A micro servo's holder forms the core of a two-axis robot joint, used at the left hip and, upside down, at the right ankle: 40 a year. Sizes are from the crosswise pitch axis, as at the hip.

The servo's case spans 12.3 mm inward to 8.8 outward, 6 forward to 17 back, and is 12.2 mm high. Its lugs lie 3.6 to 5.6 mm outward, with holes 8.5 forward and 19.5 back. The lead leaves the rear 10.5 mm inward.

A fork turns round it, 15 mm to each side. End plates lie 12 mm forward and 23 mm back. The front one's holes are 8.8 inward and 1.2 outward, 3.1 up; the rear one's 0.7 inward and 9.3 outward, 3.1 down. Each has a key 1 mm high, from 1 to 6.5 mm inward; the front one spans 0.1 mm up to 2.9 down, the rear one 0.1 mm down to 2.9 up. A cover closes the inner side with screws 9.4 forward, and 20.4 back and 5.1 down. Each passes through a boss of the cover, 5.6 mm high, that reaches in to 10.8 mm from the axis. The plates bring up to 0.52 N m.

The fork's width decides the layout: servo, cover and screw heads must all fit in 30 mm. The servo drops in from above with its plug on, into a pocket with 0.2 mm a side over a 1.6 mm floor. A slot at the rear takes its lead. The outer side is open over the servo's top, which leaves two end ears, 12.9 mm out, joined by the floor. With a head on the ear, the lug screws still clear the fork by 0.4 mm. They are 16 mm long and bite 6.7 mm beyond the lugs.

The end faces have pilots for the plates and keyways 1.2 mm deep. At 0.52 N m a pair of screws 10 mm apart would carry 52 N each, so the keys share that load. Two recesses on the inner side take the cover's bosses. The front one sets the cover's height, with 0.2 mm of play above and below; the rear one is open to the lead's slot above and to the underside, so there only the screw holds the height.

It is printed in PLA on its floor, pocket up. Made this way, the same piece turned over fits the opposite ankle, and one shape does two jobs.

CAD program (build123d, mm):

```python
"""Pitch holder A."""

import math
from functools import cache
from build123d import *

FIT = 0.2
LEAD_IN = 0.4
PILOT, CLEAR, HEAD_ROOM = 1.6, 2.3, 4.4  # holes for the 2 mm thread-forming screws
SERVO_W, SERVO_NOSE, SERVO_TAIL = 12.2, -6, 17
LUG_REACH, LUG_HOLES = 4.5, (-8.5, 19.5)
SERVO_BASE = -12.3
LUG_SEAT = 3.6
LUG_TOP = 5.6
SERVO_TOP = 8.8
FORK = 15
POCKET_W, POCKET_FLOOR = SERVO_W / 2 + FIT, SERVO_BASE - 0.1
POCKET_NOSE, POCKET_TAIL = SERVO_NOSE - FIT, SERVO_TAIL + FIT
GROMMET = (1, 3.6, 1.8)
LEAD_TOP = -8.8
GROOVE_W = GROMMET[1] / 2 + 0.3
GIMBAL_FRONT, GIMBAL_REAR, GIMBAL_FLOOR, GIMBAL_EAR = -12, 23, -7.9, 12.9
PLATE_T = 3
PLATE_SCREW_X, PLATE_SCREW_Z = (-8.8, 1.2), 3.1
REAR_SCREW_X = (-0.7, 9.3)
PLATE_KEY = (-6.5, -1, 3, 6)  # x from, to; distance from the screws' row, from, to
COVER_SCREW_AT, COVER_SCREW_SEAT, COVER_BOSS = ((-9.4, 0), (20.4, -5.1)), -13, (2.8, -10.8)  # the rear screw lies under the lead
ADD = Mode.ADD
CUT = Mode.SUBTRACT
X, Y, Z = Vector(1, 0, 0), Vector(0, 1, 0), Vector(0, 0, 1)
HERE = Location()


def on(origin, z, x=None, side=1):
    """A frame at origin with its z and x along the given ways; side = -1 gives it for the right limb."""
    flip = lambda v: Vector(side * Vector(v).X, Vector(v).Y, Vector(v).Z)
    way = flip(z).normalized()
    across = flip(x if x is not None else (Y if abs(way.X) > 0.9 else X))
    return Location(Plane(flip(origin), across - way * across.dot(way), way))


def block(x0, x1, y0, y1, z0, z1, mode=ADD, at=HERE):
    with Locations(at * Pos((x0 + x1) / 2, (y0 + y1) / 2, (z0 + z1) / 2)):
        Box(abs(x1 - x0), abs(y1 - y0), abs(z1 - z0), mode=mode)


def outline(points, plane=Plane.XY):
    with BuildSketch(plane) as sketch:
        with BuildLine():
            Polyline(*points, close=True)
        make_face()
    return sketch.sketch


def prism(axis, points, start, end, mode=ADD):
    """An outline drawn out along an axis; its points are (y, z) along x, (x, z) along y and (x, y) along z."""
    plane, way = {"x": (Plane.YZ.offset(start), X), "y": (Plane.XZ.offset(-start), Y), "z": (Plane.XY.offset(start), Z)}[axis]
    extrude(outline(points, plane), amount=end - start, dir=way, mode=mode)


def rod(at, d, z0, z1, mode=ADD):
    with Locations(at * Pos(0, 0, (z0 + z1) / 2)):
        Cylinder(d / 2, abs(z1 - z0), mode=mode)


def screw_way(seat, grip, well=0):
    """The clearance hole under a screw's head, and the well in which the head lies."""
    rod(seat, CLEAR, -grip, 0, CUT)
    if well:
        rod(seat, HEAD_ROOM, 0, well, CUT)


def pilot(seat, grip, length):
    """The pilot hole of a screw of that length, beyond the pieces that it grips."""
    rod(seat, PILOT, -length - 0.8, -grip, CUT)


def servo_slot(at, way, mouth, seat, length, lead_end, lead_top=LEAD_TOP, boss_back=POCKET_W, well=0):
    """A pocket that takes a servo sideways, from y = way * mouth, its lugs and its lead in slots; the lug screws bear at z = seat."""
    far, near = -way * POCKET_W, way * (mouth + 2)
    block(POCKET_NOSE, POCKET_TAIL, far, near, POCKET_FLOOR, SERVO_TOP + FIT, CUT, at)
    block(POCKET_NOSE - LUG_REACH, POCKET_TAIL + LUG_REACH, far, near, LUG_SEAT, LUG_TOP + 0.1, CUT, at)
    block(POCKET_NOSE, -POCKET_NOSE, -way * boss_back, near, SERVO_TOP, FORK, CUT, at)
    block(POCKET_TAIL, lead_end, -way * GROOVE_W, near, POCKET_FLOOR, lead_top, CUT, at)
    flare = [(POCKET_NOSE, way * (mouth - LEAD_IN)), (POCKET_TAIL, way * (mouth - LEAD_IN)), (POCKET_TAIL + LEAD_IN, way * mouth), (POCKET_NOSE - LEAD_IN, way * mouth)]
    extrude(at * outline(flare, Plane.XY.offset(POCKET_FLOOR)), amount=SERVO_TOP + FIT - POCKET_FLOOR, dir=Plane(at).z_dir, mode=CUT)
    for x in LUG_HOLES:
        screw_way(at * Pos(x, 0, seat), seat - LUG_SEAT, well)
        pilot(at * Pos(x, 0, seat), seat - LUG_SEAT, length)


PITCH_SERVO = ((0, 0, 0), X, Y)
FRONT_PLATE_SCREWS = [((x, GIMBAL_FRONT - PLATE_T, PLATE_SCREW_Z), -Y) for x in PLATE_SCREW_X]
REAR_PLATE_SCREWS = [((x, GIMBAL_REAR + PLATE_T, -PLATE_SCREW_Z), Y) for x in REAR_SCREW_X]
COVER_SCREWS = [((COVER_SCREW_SEAT, y, z), -X) for y, z in COVER_SCREW_AT]


def plate_key(y0, y1, row, grow=0, mode=ADD):
    x0, x1, near, far = PLATE_KEY
    way = -math.copysign(1, row)
    block(x0 - grow, x1 + grow, y0, y1, row + way * (near - grow), row + way * (far + grow), mode)


@cache
def make_pitch_holder_a():
    servo = on(*PITCH_SERVO)
    top, boss_h, boss_x = SERVO_W / 2, *COVER_BOSS
    with BuildPart() as holder:
        prism("y", [(POCKET_FLOOR, GIMBAL_FLOOR), (GIMBAL_EAR, GIMBAL_FLOOR), (GIMBAL_EAR, 2.8), (GIMBAL_EAR - 4, top), (POCKET_FLOOR, top)], GIMBAL_FRONT, GIMBAL_REAR)
        servo_slot(servo, 1, top, GIMBAL_EAR, 16, GIMBAL_REAR, LEAD_TOP + 1)
        block(SERVO_TOP, FORK, POCKET_NOSE, POCKET_TAIL, -POCKET_W, top, CUT)
        for (y0, y1), (_, z) in zip(((GIMBAL_FRONT, POCKET_NOSE), (POCKET_TAIL, GIMBAL_REAR)), COVER_SCREW_AT):
            block(POCKET_FLOOR, boss_x, y0, y1, z - boss_h - FIT, z + boss_h + FIT, CUT)
        for seat in COVER_SCREWS:
            pilot(on(*seat), boss_x - COVER_SCREW_SEAT, 8)
        for seat in FRONT_PLATE_SCREWS + REAR_PLATE_SCREWS:
            rod(on(*seat), PILOT, -8.8, -PLATE_T, CUT)
        plate_key(GIMBAL_FRONT, GIMBAL_FRONT + 1.2, PLATE_SCREW_Z, 0.1, CUT)
        plate_key(GIMBAL_REAR - 1.2, GIMBAL_REAR, -PLATE_SCREW_Z, 0.1, CUT)
    return holder.part


result = make_pitch_holder_a()
```
